- A plate with a table of sines on the back of a pocket compass's lid, for working out heights in the field. The figures come as separate artwork.
- Datum: the middle of the lid's back, with x pointing away from the hinge.
- The back is 82 mm round with flats 75 mm apart.
- Four M2 tapped holes, 43 mm apart along x and 59 mm along y, for cheese head screws.
- A 10 mm sighting window at x = −27 must stay clear.
- A sight's base begins at x = 25.5. The sight folds down over the plate, its underside 1.5 mm above the lid.
- Rubbed by pockets and gloves for years; nothing magnetic.
- 1,500 a year, and no press tools.

Figures that must survive years of rubbing are best cut into metal, so the plate is C260 brass sheet, laser cut and engraved in the same set-up.

At 0.6 mm thick it passes under the folded sight with 0.9 mm to spare. It measures 48 × 64 mm, which stops 1.5 mm short of the sight's base and leaves as much area for figures as the screws can hold down at the corners. Those corners are rounded by 3 mm so that they don't catch.

The four holes are 2.2 mm for M2 screws and keep at least 1.2 mm of metal to the edges. On the window's side the edge is cut back in an arc of 6 mm radius round the window's centre. It is 3 mm deep and leaves 1 mm of lid showing round the window, so a slightly shifted plate doesn't cover the view.

CAD program (FreeCAD, mm):

```python
"""Sine table."""

import FreeCAD as App
import Part
from FreeCAD import Vector

DIAL_T = 0.6
PORT_X = -27
PORT_D = 10
TABLE_L, TABLE_W, TABLE_CORNER, TABLE_SCREWS = 48, 64, 3, (43, 59)  # sine table
M2_CLEAR = 2.2

port = Part.makeCylinder((PORT_D + 2) / 2, DIAL_T, Vector(PORT_X, 0, 0))

table = Part.makeBox(TABLE_L, TABLE_W, DIAL_T, Vector(-TABLE_L / 2, -TABLE_W / 2, 0))
corners = [
    e for e in table.Edges
    if abs(e.Vertexes[0].Z - e.Vertexes[1].Z) > DIAL_T / 2
]
table = table.makeFillet(TABLE_CORNER, corners)
screws = [
    Part.makeCylinder(
        M2_CLEAR / 2, DIAL_T, Vector(sx * TABLE_SCREWS[0] / 2, sy * TABLE_SCREWS[1] / 2, 0)
    )
    for sx in (-1, 1)
    for sy in (-1, 1)
]
table = table.cut(screws + [port])

result = table
Part.show(result)
```
